- Rear wall of a planet carrier: holds four pinion pins and passes 650 N m to the shaft. Positions in mm from the shaft's front tip.
- Shaft: seat 44.06 h5 from 180.8 to 188.6, head 57.5 across with its face at 189, oil groove at 183.8.
- Pins: 20 h5, at 90 degrees on a 45.5 radius, ending at 187.5. Each takes oil from the shaft's side at 183.8, and a 3 m6 x 10 dowel from outside at the same height.
- Washers bear at 179.6. Each has a 4 x 1 tab, 3.2 deep, 31.7 out from the shaft's axis along the pin's radius and 13.8 to the side.
- Cage: four legs midway between the pins, ending at 171; bore 115 H8, 2.2 deep; 123 outside.
- Pinions, 48.2 across, go in from outside.
- Each pin loads the wall with 1.7 kN sideways in low gear, or 3.3 kN outward at 6,000 rpm; transmission fluid.
- 150,000 a year.

The wall is welded to both shaft and cage, and its rim is staked, so it has to stay soft: S355, forged, turned, milled and drilled.

It is 8 mm thick. Clear of its chamfer a pin bears over 7.3 mm, which puts about 3,300 / (20 × 7.3) = 23 MPa on the seat. The seats are reamed to H7 after welding. Windows 54 mm wide leave 2.9 mm beside each pinion and divide the raised rim into four lugs. A 114.9 spigot on the lugs centres the cage.

One radial hole per pin does two jobs. From the rim to the pin's bore it is reamed to 3 mm for the dowel, and beyond that bore it runs on at 2.9 mm to the shaft's oil groove. The dowel plugs the outer end. It sits 1 mm below the rim, where two punch marks close the mouth to 2.75 mm to keep it in at speed. The lips catch only 0.125 mm a side, so that is to be tested. The tabs drop into 6 mm through holes.

The model, in FreeCAD:

```python
"""Flange."""

import FreeCAD as App
import Part
from FreeCAD import Vector
from math import cos, radians, sin

HEAD_D, HEAD_Z = 57.5, (189, 192)  # the flange seats against this head and is welded to it, 6 deep
SEAT_BORE = 44
CARRIER_D, PINIONS, PIN_CIRCLE_R = 123.55, 4, 45.5
CAGE_Z, PLATE, WELD_Z, FLANGE_Z, BACK_Z = 140.4, 5, 171, 179.6, 187.6
WINDOW_W, WINDOW_R = 54, 4
SEAM_W, SEAM_DEPTH = 3.4, 0.25  # track of the electron beam weld
REGISTER_D, REGISTER_L, LUG_BORE = 115, 2.2, 109
HUB_FOOT_D = 61
PIN_BORE = 20
LOCK_Z, LOCK_SUNK = 183.8, 1
LOCK_D, LOCK_L, LOCK_CHAMFER = 3, 10, 0.4  # dowel ISO 8734 in a reamed H7 hole, its length
LOCK_REAMED, FLANGE_WAY_D = 9, 2.9  # beyond its reamed mouth the hole is an oil way
STAKE_W, STAKE_L, STAKE_DEPTH, STAKE_PITCH = 1.2, 2, 0.2, 5.2
STAKE_GAP = 2.75  # across the hole's mouth, which the punch closes to an oval once the lock pin is home
TAB_R = 19.5
TAB_ANGLE = 135
TAB_HOLE_D = 6
TAB_X = PIN_CIRCLE_R + TAB_R * cos(radians(TAB_ANGLE))
TAB_Y = TAB_R * sin(radians(TAB_ANGLE))
RIM_R, SEAM_D = CARRIER_D / 2, CARRIER_D - 2 * SEAM_DEPTH
PIN_ANGLES = [360 * i / PINIONS for i in range(PINIONS)]


def turned(outline):
    """Revolves an outline of (diameter, z) corners about Z."""
    points = [Vector(d / 2, 0, z) for d, z in outline]
    face = Part.Face(Part.makePolygon(points + points[:1]))
    return face.revolve(Vector(0, 0, 0), Vector(0, 0, 1), 360)


def radial(angle, r, z):
    """A placement that faces outward at this angle and radius; its x runs along the axis."""
    x, y = cos(radians(angle)), sin(radians(angle))
    rotation = App.Rotation(Vector(0, 0, 1), Vector(y, -x, 0), Vector(x, y, 0), "ZXY")
    return App.Placement(Vector(r * x, r * y, z), rotation)


def window():
    """The room in which the first pinion stands."""
    corner = Vector(RIM_R + 5 - 24, -WINDOW_W / 2, CAGE_Z + PLATE)
    box = Part.makeBox(24, WINDOW_W, FLANGE_Z - CAGE_Z - PLATE, corner)
    return box.makeFillet(WINDOW_R, [e for e in box.Edges if e.BoundBox.XLength > 1])


def flange_dish():
    """Outline from the lugs' tips in to the far end of the bore."""
    return [(LUG_BORE, WELD_Z - REGISTER_L + 0.2), (LUG_BORE, FLANGE_Z - 1.5), (LUG_BORE - 3, FLANGE_Z),
            (SEAT_BORE + 1, FLANGE_Z), (SEAT_BORE, FLANGE_Z + 0.5), (SEAT_BORE, HEAD_Z[0] - 0.6), (SEAT_BORE + 1.2, HEAD_Z[0])]


def flange_lip():
    """Outline from the lugs' tips, over the spigot that centres the cage, to the rim."""
    tip, spigot = flange_dish()[0][1], REGISTER_D - 0.1
    return [(spigot - 1, tip), (spigot, tip + 0.5), (spigot, WELD_Z), (SEAM_D, WELD_Z),
            (SEAM_D, WELD_Z + SEAM_W / 2 - SEAM_DEPTH), (CARRIER_D, WELD_Z + SEAM_W / 2)]


def flange_back():
    """Outline from the rim in to the hub."""
    return [(CARRIER_D, BACK_Z - 1), (CARRIER_D - 2, BACK_Z), (HUB_FOOT_D, BACK_Z), (HEAD_D, HEAD_Z[0])]


def stake_lips():
    """The two lips that staking raises in a lock pin's hole; they close down on the pin's chamfer."""
    bottom = -LOCK_SUNK - LOCK_CHAMFER
    depth = -STAKE_DEPTH / 2 - bottom
    width = LOCK_D + STAKE_W / 2
    block = Part.makeBox(STAKE_L, width, depth, Vector(-STAKE_L / 2, -width / 2, bottom))
    oval = Part.Ellipse(Vector(0, 0, bottom), LOCK_D / 2, STAKE_GAP / 2)
    mouth = Part.Face(Part.Wire(oval.toShape())).extrude(Vector(0, 0, depth))
    return block.cut(mouth).cut(make_lock_pin().translated(Vector(0, 0, -LOCK_SUNK - LOCK_L)))


def make_lock_pin():
    pin = Part.makeCylinder(LOCK_D / 2, LOCK_L)
    return pin.makeChamfer(LOCK_CHAMFER, [e for e in pin.Edges if isinstance(e.Curve, Part.Circle)])


staked = True

# A piece apart from the shaft, so that its dish can be turned and its oil ways drilled
flange = turned(flange_dish()[::-1] + flange_lip() + flange_back())
holes = Part.makeCompound([
    Part.makeCylinder(PIN_BORE / 2, BACK_Z - FLANGE_Z, Vector(PIN_CIRCLE_R, 0, FLANGE_Z)),
    Part.makeCylinder(TAB_HOLE_D / 2, BACK_Z - FLANGE_Z, Vector(TAB_X, TAB_Y, FLANGE_Z)),
])
for angle in PIN_ANGLES:
    flange = flange.cut(window().rotated(Vector(0, 0, 0), Vector(0, 0, 1), angle))
    flange = flange.cut(holes.rotated(Vector(0, 0, 0), Vector(0, 0, 1), angle))

for angle in PIN_ANGLES:
    rim = radial(angle, RIM_R, LOCK_Z)
    # the lock pin's hole runs on to the shaft and brings oil to the pinion pin
    way_l = RIM_R - SEAT_BORE / 2 + 1
    tools = [
        Part.makeCylinder(LOCK_D / 2, LOCK_REAMED, Vector(0, 0, -LOCK_REAMED)),
        Part.makeCylinder(FLANGE_WAY_D / 2, way_l, Vector(0, 0, -way_l)),
    ]
    if staked:  # two punch marks push the rim over the lock pin
        for y in (-STAKE_PITCH / 2, STAKE_PITCH / 2):
            corner = Vector(-STAKE_L / 2, y - STAKE_W / 2, -STAKE_DEPTH)
            tools.append(Part.makeBox(STAKE_L, STAKE_W, 2 * STAKE_DEPTH, corner))
    for tool in tools:
        tool.Placement = rim
        flange = flange.cut(tool)
    if staked:
        lips = stake_lips()
        lips.Placement = rim
        flange = flange.fuse(lips)

result = flange.removeSplitter()
Part.show(result)
```
